This plate carries 500 W from a processor's lid into six heat pipes. Heights are from the lid, and x runs along the pipes.

- Packages below: 77.5 x 56.5 or 75.4 x 58.5 mm, long side along x. Stay within both. The contact face must be flat to 0.05 mm.
- Pipes: 6 mm copper tubes, soldered in. Axes at height 4.5 mm and y = ±3.25, ±9.75 and ±16.25 mm. Each lies straight for 43 mm, then bends upward.
- Cover: soldered on from above. Its recess is 56.6 mm wide in y, with the roof at 4.0 mm. It presses down with up to 1,300 N.

Indoor air. We need 20,000 a year.

Heat has to spread sideways from the lid before it enters the pipes, so the plate is copper. At 75 x 56 mm it stays within both packages and drops into the cover's recess with 0.3 mm a side. Its 4 mm thickness meets the recess roof.

The pipe axes lie 0.5 mm above the top face, so the grooves are open and the pipes can be laid in from above. The grooves are 6.1 mm in diameter, which leaves 0.05 mm all round for solder. Under them 1.45 mm of copper remains. The lands between them are about 0.5 mm wide at the top.

Blanks are sawn from flat bar. The grooves run from end to end, so a cutter passes straight through. Soldering bows the plate, so the bar starts thicker and the contact face is cut flat only afterwards. The clamp is mild: 1,300 N over 75 x 56 mm is 0.3 MPa.

The part in FreeCAD (millimetres):

```python
"""Base."""

import FreeCAD as App
import Part
from FreeCAD import Vector

BASE_W, BASE_L, BASE_T = 75, 56, 4
PIPE_D = 6
PIPE_Z = 4.5
PIPE_PITCH = 6.5
PIPE_SEAT = PIPE_D + 0.1
PIPES = 6

seats = [
    Part.makeCylinder(
        PIPE_SEAT / 2,
        2 * BASE_W,
        Vector(-BASE_W, (i - (PIPES - 1) / 2) * PIPE_PITCH, PIPE_Z),
        Vector(1, 0, 0),
    )
    for i in range(PIPES)
]

base = Part.makeBox(
    BASE_W, BASE_L, BASE_T, Vector(-BASE_W / 2, -BASE_L / 2, 0)
).cut(seats)

result = base
Part.show(result)
```
